Two of these, back to back, make the piston of an air cylinder with a 20 mm bore, and between them they must enclose a rigid magnet ring (16 x 11 x 3 mm) and a wear ring (17 mm bore, 4.5 mm wide). Each also carries a U-cup for a 14 mm floor, 2.6 mm tall, and a rubber bumper with a 10.5 mm bore and a 1.1 mm web, whose pads stop the piston 10 mm from the joint. The rod's 5.95 mm stem passes through with a 6 x 1 mm O-ring, and its 7.96 mm shoulder and an M6 nut press the pair together with 2.1 kN; air adds up to 471 N at proof, and 40,000 are needed a year.

At 40,000 a year, one shape for both ends pays. It is turned from 6061-T6 bar, which is light and leaves the magnet's field alone, then parted off.

At the joint a 10.8 mm seat centres the magnet, and a 17 mm ledge carries the edge of the wear ring. A 1 mm chamfer round the stem forms, with its twin, a V that squeezes the O-ring and closes both the stem and the joint.

The body is 19.4 mm, 0.3 mm clear of the bore all round. Its seal groove is 3 mm wide. Behind a 12 mm hub a narrow groove holds the bumper's web. The hub ends 9.3 mm from the joint, 0.7 mm short of the pads, so rubber lands first. The rod's shoulder presses it with 134 MPa, and with up to 164 MPa when air adds its 471 N, which the alloy stands.

CAD program (OpenSCAD, mm):

```openscad
// Piston half.

$fn = 96;

BREAK = 0.3;  // small chamfers
PISTON_D = 19.4;
STEM_D = 6;  // reamed H7 for the rod's stem
MAGNET_BORE = 11;
MAGNET_T = 3;
MAGNET_PLAY = 0.2;
BAND_BORE = 17;
BAND_W = 4.5;
BAND_FLOAT = 0.3;
CUP_BORE = 14;
CUP_Z = 3.3;
CUP_GROOVE_W = 3;
BUMPER_BORE = 10.5;
BUMPER_Z = 7.4;
BUMPER_WEB = 1.1;
HUB_D = 12;
HALF_L = 9.3;
STEM_VEE = 1;
SEAT_D = MAGNET_BORE - MAGNET_PLAY;
SEAT_L = (MAGNET_T + MAGNET_PLAY) / 2;
LEDGE_L = (BAND_W + BAND_FLOAT) / 2;

// The face to revolve about z, from [diameter, z] corners.
module half_section(points) {
    polygon([for (p = points) [p[0] / 2, p[1]]]);
}

cup_end = CUP_Z + CUP_GROOVE_W;
web_end = BUMPER_Z + BUMPER_WEB;

rotate_extrude()
    half_section([
        [STEM_D + 2 * STEM_VEE, 0],
        [SEAT_D - 2 * BREAK, 0],
        [SEAT_D, BREAK],
        [SEAT_D, SEAT_L],
        [BAND_BORE, SEAT_L],
        [BAND_BORE, LEDGE_L],
        [PISTON_D, LEDGE_L],
        [PISTON_D, CUP_Z],
        [CUP_BORE, CUP_Z],
        [CUP_BORE, cup_end],
        [PISTON_D, cup_end],
        [PISTON_D, BUMPER_Z - BREAK],
        [PISTON_D - 2 * BREAK, BUMPER_Z],
        [BUMPER_BORE, BUMPER_Z],
        [BUMPER_BORE, web_end],
        [HUB_D, web_end],
        [HUB_D, HALF_L - BREAK],
        [HUB_D - 2 * BREAK, HALF_L],
        [STEM_D + 2 * BREAK, HALF_L],
        [STEM_D, HALF_L - BREAK],
        [STEM_D, STEM_VEE],
    ]);
```
